Needed: the left end piece of a cart's body, between the control panel and the left side covers. Measure outward from 0.5 mm beyond the panel's side, where the corner begins (a), towards the cart's end from the side covers' seam (b), and up from the body's lower edge (h).

- The side covers' outer face is at a = 53. The deck's top is at h = 255.
- The panel's face stands at b = 117 up to h = 115, then leans back 37° to b = 12, h = 254, and runs level from there. The corner must cover its edge.
- A steel stay at b = 114 has M3 threads at a = 11, h = 25 and 129.
- A frame rail runs to b = 17, from a = 26 to 51.5 and h = 2 to 27. Its outer face has an M3 thread at b = 8, h = 14.6.
- A 20 mm high light strip, centred at h = 63, continues into the corner with a lamp of 96 × 19 × 16 mm; its lead goes inside.
- A scanner's beam passes 8 mm below: nothing under h = 0.
- Limit: b = 130. 30 a year, no moulds.

With a curved outside, a lamp groove and screw bosses in one piece, and no mould allowed, this is a print: PA12 powder, built upright, then painted.

It is a shell with 3 mm walls, 53 mm wide and about 125 mm long, open below and towards the frame. The end is upright to h = 105 and then follows a quarter ellipse back to the deck. It stands 8 mm proud of the panel's upright face and so hides the panel's edge there and up the slope. Most of the inner side is cut away behind the panel; a 6 mm rim stays.

At the top the corner comes level with the panel. There the 2.5 mm rounding of the other rims would bare the sheet's edge over the last 14 mm before the seam, and the cut behind the panel would break through the top over the last 4 mm, 3 mm wide. So the inner top edge is left square from b = 15 to the seam, and the cut ends at h = 250. That leaves a lip 3 mm wide and 3.9 mm high, flush with the panel, which covers the full 1.9 mm of the sheet's edge.

The groove is 20 mm high and 24 mm deep, so the 19 mm lamp sits sunk. It runs out through the end face, and a 10 mm hole in its 2 mm floor passes the lead.

Two 11 mm bosses reach back to the stay. The lower screw head sinks 3 mm; the upper one sinks only 1.5 mm, as the end already curves back there, so an M3 button head, 1.65 mm high, stands about 0.2 mm out. At the rail the inside is cut out, leaving a 1.5 mm lap over the rail's outer face for the third screw. The lower edge ends at h = 0.

CAD program (build123d, mm):

```python
"""Left corner. From the brief's datum: a = -x, b = -305 - y, h = z - 60."""

import math
from collections import namedtuple
from build123d import *

UP, DOWN, FORE, AFT, RIGHT, LEFT = (0, 0, 1), (0, 0, -1), (0, 1, 0), (0, -1, 0), (1, 0, 0), (-1, 0, 0)
CLEAR = {3: 3.4, 4: 4.5, 5: 5.5, 6: 6.6, 8: 9, 10: 11}
GAP = 0.5  # between covers
SKIN = 1.52
SHEET = 1.9
DECK_T = 3.04
HALF_W, SILL_Z, DECK_Z = 270, 60, 315
NOSE_Y = -430
SEAM_Y = -305
LIGHT_Z, LIGHT_H = 123, 20
ARCH_Z = LIGHT_Z + LIGHT_H / 2
TUBE = 25.4
FRAME_X = HALF_W - SKIN
PAN_TOP, FRAME_TOP = SILL_Z + SHEET, DECK_Z - DECK_T
LOW_Z, LOW_TOP = PAN_TOP + TUBE / 2, PAN_TOP + TUBE
LOW_RAIL_Y = -322
LIGHT_LEAD_D = 10
CORNER_W, CORNER_WALL, CORNER_ARC_Y, CORNER_ARC_Z, CORNER_EDGE_R = 53, 3, -312, 165, 2.5
CORNER_X = HALF_W - CORNER_W
CORNER_LIP_Y, CORNER_LIP_Z = -320, 310  # b = 15, h = 250
GROOVE_DEPTH = 24
LAMP_LEAD_Y = -350
CORNER_SCREW_X, CORNER_SCREW_Z, CORNER_SIDE_Y, CORNER_SINK = 228, (85, 189), -313, 3
STAY_Y = -419
PANEL_Y = -422
KNEE_Z = 175
PANEL_LEAN = 37
Drilled = namedtuple("Drilled", "at along d depth tapped sunk", defaults=(False, 0))


def at(point, z=UP, x=None):
    """The place at a point whose z axis points along z."""
    return Plane(origin=point, x_dir=x or (FORE if abs(z[0]) > 0.9 else RIGHT), z_dir=z).location


def block(xs, ys, zs, mode=Mode.ADD):
    with Locations((sum(xs) / 2, sum(ys) / 2, sum(zs) / 2)):
        Box(abs(xs[1] - xs[0]), abs(ys[1] - ys[0]), abs(zs[1] - zs[0]), mode=mode)


def rod(d, start, along, length, mode=Mode.ADD):
    with Locations(at(start, along)):
        Cylinder(d / 2, length, align=(Align.CENTER, Align.CENTER, Align.MIN), mode=mode)


def drill(holes):
    """Tapped holes are drawn at their major diameter."""
    for hole in holes:
        with Locations(at(hole.at, tuple(-a for a in hole.along))):
            if hole.sunk:
                CounterSinkHole(hole.d / 2, hole.sunk / 2, hole.depth, counter_sink_angle=90)
            else:
                rod(hole.d, (0, 0, 0), DOWN, hole.depth, Mode.SUBTRACT)


def outline(points, plane=Plane.XY, rounds=None):
    """A polygon; rounds gives the radius at some of its corners, by their number."""
    with BuildSketch() as sketch:
        with BuildLine():
            Polyline(*points, close=True)
        make_face()
        for corner, radius in (rounds or {}).items():
            fillet(sketch.vertices().sort_by_distance((*points[corner], 0))[0], radius)
    face = sketch.sketch.face()
    return plane * (face if face.normal_at().Z > 0 else -face)


def slope(x, v, w=0):
    """A point on the leaning face of the control panel, w out of it."""
    lean = math.radians(PANEL_LEAN)
    return (x, PANEL_Y + v * math.sin(lean) - w * math.cos(lean), KNEE_Z + v * math.cos(lean) + w * math.sin(lean))


PANEL_TOP = FRAME_TOP + SHEET


def corner_profile(x, inset):
    """The side view of a panel corner: upright below, a quarter ellipse above."""
    back, under = SEAM_Y - GAP, SILL_Z
    with BuildSketch(Plane.YZ.offset(x)) as sketch:
        with Locations((CORNER_ARC_Y, CORNER_ARC_Z)):
            Ellipse(CORNER_ARC_Y - NOSE_Y - inset, PANEL_TOP - CORNER_ARC_Z - inset)
            Rectangle(HALF_W, DECK_Z, align=(Align.MAX, Align.MIN), mode=Mode.INTERSECT)
        Polygon((NOSE_Y + inset, under), (back, under), (back, PANEL_TOP - inset), (CORNER_ARC_Y, PANEL_TOP - inset),
                (CORNER_ARC_Y, CORNER_ARC_Z), (NOSE_Y + inset, CORNER_ARC_Z), align=None)
    return sketch.sketch


def make_right_corner():
    """A hollow shell; x counts from its inner face."""
    wall, floor, lap = CORNER_WALL, CORNER_W - GROOVE_DEPTH, 6
    behind = [(PANEL_Y + lap, SILL_Z), slope(0, 0, -lap)[1:], slope(0, 190, -lap)[1:], (SEAM_Y + lap, DECK_Z + lap), (SEAM_Y + lap, SILL_Z)]
    beside = (0, wall), (CORNER_LIP_Y, SEAM_Y), (CORNER_LIP_Z, DECK_Z)  # the panel's level top
    with BuildPart() as lip:
        extrude(corner_profile(0, 0), wall, dir=RIGHT)
        block(*beside, Mode.INTERSECT)
    with BuildPart() as part:
        extrude(corner_profile(0, 0), CORNER_W, dir=RIGHT)
        rims = [e for e in part.edges() if e.bounding_box().size.X < GAP and e.center().Z > SILL_Z + GAP and e.center().Y < SEAM_Y - 2 * GAP]
        fillet(rims, CORNER_EDGE_R)
        extrude(corner_profile(wall, wall), CORNER_W - 2 * wall, dir=RIGHT, mode=Mode.SUBTRACT)
        extrude(outline(behind, Plane.YZ), wall, mode=Mode.SUBTRACT)  # open behind the control panel
        block(*beside, Mode.SUBTRACT)
        add(lip.part)  # left square, to cover the panel's edge where the two are level
        block((floor - 2, CORNER_W - 1), (NOSE_Y + 2, SEAM_Y - GAP), (LIGHT_Z - LIGHT_H / 2 - wall, ARCH_Z + wall))
        block((floor, CORNER_W), (NOSE_Y, SEAM_Y), (LIGHT_Z - LIGHT_H / 2, ARCH_Z), Mode.SUBTRACT)  # the light's groove
        rod(LIGHT_LEAD_D, (floor, LAMP_LEAD_Y, LIGHT_Z), LEFT, wall, Mode.SUBTRACT)
        block((floor, FRAME_X - CORNER_X), (LOW_RAIL_Y - 1, SEAM_Y), (SILL_Z, LOW_TOP + 1), Mode.SUBTRACT)  # laps over the bottom rail
        for z in CORNER_SCREW_Z:
            rod(11, (CORNER_SCREW_X - CORNER_X, STAY_Y, z), AFT, STAY_Y - NOSE_Y - 2.5)
            drill([Drilled((CORNER_SCREW_X - CORNER_X, NOSE_Y, z), FORE, CLEAR[3], STAY_Y - NOSE_Y),
                   Drilled((CORNER_SCREW_X - CORNER_X, NOSE_Y, z), FORE, 6.5, CORNER_SINK)])
        drill([Drilled((CORNER_W, CORNER_SIDE_Y, LOW_Z), LEFT, CLEAR[3], wall)])
    return part.part


with BuildPart() as part:
    add(mirror(make_right_corner(), Plane.YZ, mode=Mode.PRIVATE))

result = part.part
```
